- Spacer between the two frame plates of a small quadcopter, one near each corner of the body.
- The plates' facing sides must stand 18.5 mm apart.
- An M2 screw enters from each end on the axis: 3.5 mm deep at the bottom, 4.5 mm at the top.
- The holes in both plates are 2.2 mm.
- The two rear posts also hold the antenna mount: its soft TPU sleeves, bored 3.9 mm, grip them.
- The upper plate carries a battery that presses down with 8 N in a pull-out; take all of it on one post. Crashes add side knocks.
- The screws come out at repairs, so the threads see repeated use.
- Dry outdoor air. 8,000 a year.

Length matters most here, since it sets the gap between the plates: 18.5 mm, turned from 6061-T6 bar and anodised.

A 4 mm diameter leaves a 1 mm wall around the M2 thread. That ring is π/4 × (4² − 2²) = 9.4 mm², so 8 N on one post is below 1 MPa. Side knocks and thread wear decide the diameter, not the battery. The antenna mount then ties it to 4 mm: its 3.9 mm sleeves grip by the 0.1 mm difference.

Each end is threaded 5 mm deep, half a millimetre more than the deeper screw needs, with the drill going on to 6.5 mm to give the tap room. The 5.5 mm between the two drillings stays solid. Both ends are alike, so a post can't go in upside down. A 0.15 mm chamfer keeps burrs off the outer rims of the seating faces, and the barrel is knurled between plain ends. The mouths of the threads are countersunk to 2.2 mm before tapping. Left sharp at the thread's own 2 mm, they would get a burr from the tap that can hold a plate off its seat. The plates' holes are 2.2 mm too, so the countersinks take nothing from the seats.

CAD program (build123d, mm):

```python
"""Post. The knurl is not drawn; it leaves 1 mm plain at each end."""

from build123d import *

M2 = 2
M2_CORE = 1.6
M2_CLEAR = 2.2  # the plates' holes, and the countersinks that face them
POST_L = 18.5
POST_D = 4
POST_THREAD = 5
POST_DRILL = 6.5
LEAD_IN = 0.15

with BuildPart() as post:
    Cylinder(POST_D / 2, POST_L, align=(Align.CENTER, Align.CENTER, Align.MIN))
    chamfer(post.edges().filter_by(GeomType.CIRCLE), LEAD_IN)
    with Locations(Plane.XY.offset(POST_L), Plane(origin=(0, 0, 0), z_dir=(0, 0, -1))):
        CounterBoreHole(M2_CORE / 2, M2 / 2, POST_THREAD, POST_DRILL)
    mouths = [post.edges().group_by(Axis.Z)[end].sort_by(SortBy.RADIUS)[0] for end in (0, -1)]
    chamfer(mouths, (M2_CLEAR - M2) / 2)  # keeps the tap's burr below the seating faces

result = post.part
```
